Needed: the door under a toy robot's battery bay, which also carries the robot's rear roller. Datum: the floor is z = 0, y runs forward from the waist axis, and x = 0 is the middle.

- The bay is open below, 56.8 mm wide over its walls, from y = -23.3 to 9.2, with its rim at z = 3.4 in the middle, rising evenly to 4.5 at both ends. In the middle of its back wall a notch 8.6 mm wide, up to z = 5.7, makes room for the roller.
- Two AA cells lie across it at y = -14.4 and 0.2, with their undersides at z = 3.5. The contacts are at both ends of the bay.
- In front, a slot 12.4 mm wide runs forward to y = 12, from z = 2.05 to 3.7.
- Behind, a ledge 5.6 mm wide has its top at z = 9.4 and its rear edge at y = -26.6.
- The roller is 5 mm across and 3 mm wide, on a 1.5 x 8 mm steel pin at y = -23.6, z = 2.5. The pin's last 2.2 mm are knurled, 1.6 mm over the crests. It carries up to 1 N.
- A parent opens it by hand, without tools. A dropped pin must not bridge the contacts.
- 50,000 a year.

ABS is stiff enough for the plate and springy enough for a small latch, so the door is one moulding. The plate is 1.3 mm thick and 56.4 mm wide. It hooks in with a 12 mm wide tongue at the front and swings shut.

At the back a 1.2 mm thick, 6.4 mm wide latch stands up behind the ledge. Its barb overlaps the ledge by 0.8 mm. I estimate that it lets go at about 8 N, which needs testing. The barb is formed through the roller's window, so it needs no slide.

Two lugs hold the roller's pin in a 1.49 mm hole. On the plain 1.5 mm that is a press of only 0.01 mm, less than a moulded hole varies, so it is the knurl, 0.11 mm over the hole, that keeps the pin in. That cross hole does need a slide.

A rib 3.4 mm high runs almost the full width in the hollow between the two cells, and bars a pin from reaching both contacts. It stops short of the end walls, where the rim is 1.2 mm above the plate, so a rib 0.9 mm high carries on under them and leaves only 0.3 mm open. Three more ribs locate the door inside the bay, and three shallow grooves underneath give the finger a grip.

The model, in CadQuery:

```python
"""Battery door."""

import cadquery as cq

DRAFT = 0.6
CHASSIS_WALL = 1.2
HIP_Y = (-23.3, 21.4)
CELL_Y = (-14.4, 0.2)
BAY_R = 7.7
BAY_HALF = 27.2
DOOR_Z, DOOR_HALF, LATCH_HALF, LATCH_Y, LATCH_TOP = (2, 3.3), 28.2, 3.2, (-28, -26.8), 10.4
LEDGE_Z, LEDGE_GAP, BARB = 9.4, 0.2, 0.8  # the barb lets go at about 8 N
ROLLER_Y, ROLLER_D, ROLLER_W, ROLLER_PIN, ROLLER_SEAT = -23.6, 5, 3, (1.5, 8), 1.49


def box(x0, x1, y0, y1, z0, z1, draft=0):
    """A block between two corners, leaning in by draft toward z1."""
    return (
        cq.Workplane("XY", origin=((x0 + x1) / 2, (y0 + y1) / 2, z0))
        .rect(abs(x1 - x0), abs(y1 - y0))
        .extrude(z1 - z0, taper=draft)
    )


BAY_Y = (CELL_Y[0] - BAY_R, CELL_Y[1] + BAY_R)

low, top = DOOR_Z
back, front = LATCH_Y
middle = sum(CELL_Y) / 2
window, lug, axis = ROLLER_W / 2 + 0.4, ROLLER_PIN[1] / 2, (ROLLER_Y, ROLLER_D / 2)

part = box(-DOOR_HALF, DOOR_HALF, HIP_Y[0] + 0.6, BAY_Y[1] + CHASSIS_WALL - 0.2, low, top).edges("|Z").fillet(3)

tongue = (
    cq.Workplane("YZ")
    .polyline([(7, low + 0.3), (11, low + 0.3), (11, top - 0.3), (9, top), (7, top)])
    .close()
    .extrude(6, both=True)
)
part = part.union(tongue)

# ribs, which stop it inside the bay's back wall
for s in (1, -1):
    part = part.union(box(s * 4.5, s * 24, BAY_Y[0] + 0.3, BAY_Y[0] + 1.6, top, top + 2.6, 3))
for y, half, high in ((middle, BAY_HALF - 0.3, 3.4), (BAY_Y[1] - 1.1, 24, 1.4)):
    part = part.union(box(-half, half, y - 0.6, y + 0.6, top, top + high, 1))

# with the middle rib, it bars a pin from reaching both contacts
part = part.union(box(-DOOR_HALF, DOOR_HALF, middle - 0.7, middle + 0.7, top, top + 0.9))

part = part.union(box(-LATCH_HALF, LATCH_HALF, back, -20, low, top).edges("|Z").fillet(0.5))
# the latch's root
part = part.union(box(-LATCH_HALF, LATCH_HALF, back, ROLLER_Y, low - 0.7, low).edges("|Z").fillet(0.5))

# roller lugs
for s in (1, -1):
    part = part.union(box(s * window, s * lug, ROLLER_Y - 2, ROLLER_Y + 2, 0.7, 4.3).edges("|X").fillet(1.2))

latch = (
    cq.Workplane("XY", origin=(0, (back + front) / 2, low))
    .placeSketch(cq.Sketch().rect(2 * LATCH_HALF, front - back).vertices().fillet(0.4))
    .extrude(LATCH_TOP - low, taper=DRAFT)
)
barb = (
    box(-ROLLER_W / 2, ROLLER_W / 2, front - 0.3, front + LEDGE_GAP + BARB, LEDGE_Z + 0.05, LATCH_TOP)
    .edges("|X and >Y and >Z")
    .fillet(0.5)
)
part = part.union(latch).union(barb)

part = part.cut(box(-window, window, front, ROLLER_Y + ROLLER_D / 2 + 0.4, 0, top + 0.1))
part = part.cut(cq.Workplane("YZ").center(*axis).circle(ROLLER_SEAT / 2).extrude(lug, both=True))

# grip
for y in (-17, -14.6, -12.2):
    part = part.cut(box(-18, 18, y - 0.6, y + 0.6, low - 1, low + 0.3))

result = part
```
